When a small robot sets off hard forwards, or brakes hard while reversing, its nose can lift. A roller behind the axle then lands on the floor and stops it going over. This arm holds that roller.

- Datum: the roller's axis, at the middle of its width. The deck's flat underside is 125 mm above it, and the deck ends 108 mm ahead of it.
- Two M6 deck bolts, 118 and 142 mm ahead of the axis, 6 mm to the right of the roller's middle.
- The roller is 50 mm in diameter and turns on a 24 mm long sleeve, clamped endways by an M8 bolt from the right.
- Landing load: 200 N upward at the roller, shock included.
- Dry indoor use; ten a year; no welding.

Without welding, the arm and its foot have to come from one piece, so I cut it from 4 mm S235, bend it once and powder coat it. The upright plate stands against the left end of the roller's sleeve. The foot, 34 mm wide over the bend, turns back over the roller, so the deck bolts sit only 6 mm from the load's plane.

The plate runs slantwise from a 43 mm long root to the eye and is at least 36 mm wide on the way. The foot works hardest. The load levers about the deck's end, 200 N x 108 mm, and the two bolts answer with about 760 N. They pull 20 mm from the upright, so 15 N m bends the foot's 43 x 4 mm root to about 132 MPa, against the steel's 235.

The eye has a 9 mm hole for the M8 bolt and 12 mm corner radii, well inside the roller's 25 mm, so only the roller meets the floor.

The model, in CadQuery:

```python
"""Tail arm. x runs rearward, y up, z to the left.

The origin is on the roller's axis at the left end of its sleeve, 12 mm left of the roller's middle.
"""

import cadquery as cq

CLEAR = {3: 3.4, 4: 4.5, 5: 5.5, 6: 6.6, 8: 9}  # clearance holes by thread
LOWER_T = 5
LOWER_TOP = 185
LOWER_REAR = 72
LOWER_UNDER = LOWER_TOP - LOWER_T
ROLLER_D = 50
ROLLER_Y = 180
ROLLER_CLEAR = 30
ROLLER_Z = ROLLER_CLEAR + ROLLER_D / 2
ROLLER_SLEEVE = (14, 8.2, 24)
TAIL_T, TAIL_BEND, TAIL_FLANGE, TAIL_CORNER = 4, 4, 30, 4
TAIL_FRONT, TAIL_NECK, TAIL_HEEL, TAIL_EYE, TAIL_EYE_R = 29, 18, 36, 13, 12
TAIL_BOLTS = [(-6, 38), (-6, 62)]


TAIL_X, TAIL_TOP = ROLLER_SLEEVE[2] / 2, LOWER_UNDER - ROLLER_Z


def folded():
    """The bent sheet, its section drawn with the bend's outer and inner arcs."""
    bend_y = TAIL_TOP - TAIL_T - TAIL_BEND
    return (
        cq.Workplane("ZY")
        .moveTo(TAIL_T, -TAIL_EYE)
        .lineTo(TAIL_T, bend_y)
        .tangentArcPoint((-TAIL_BEND, TAIL_TOP), relative=False)
        .lineTo(-TAIL_FLANGE, TAIL_TOP)
        .lineTo(-TAIL_FLANGE, TAIL_TOP - TAIL_T)
        .lineTo(-TAIL_BEND, TAIL_TOP - TAIL_T)
        .tangentArcPoint((0, bend_y), relative=False)
        .lineTo(0, -TAIL_EYE)
        .close()
        .extrude(ROLLER_Y, both=True)
    )


def tail_outline(top):
    """The arm from the side, about the roller's axis; its root runs up to `top`."""
    front, rear = TAIL_FRONT - ROLLER_Y, LOWER_REAR - ROLLER_Y
    return (
        cq.Workplane("XY")
        .polyline([
            (front, top),
            (front, TAIL_TOP - TAIL_HEEL),
            (-TAIL_EYE, -TAIL_EYE),
            (TAIL_EYE, -TAIL_EYE),
            (TAIL_EYE, TAIL_EYE),
            (rear, TAIL_TOP - TAIL_NECK),
            (rear, top),
        ])
        .close()
        .extrude(TAIL_FLANGE, both=True)
        .edges("|Z and (not >Y)")
        .fillet(TAIL_EYE_R)
    )


arm = folded().intersect(tail_outline(TAIL_TOP))
arm = arm.edges("|Y").edges("<Z").fillet(TAIL_CORNER)
arm = (
    arm.copyWorkplane(cq.Workplane("XY", origin=(0, 0, TAIL_T)))
    .pushPoints([(0, 0)])
    .hole(CLEAR[8])
)
arm = (
    arm.copyWorkplane(cq.Workplane("ZX", origin=(-ROLLER_Y, TAIL_TOP, -TAIL_X)))
    .pushPoints(TAIL_BOLTS)
    .hole(CLEAR[6])
)

result = arm
```
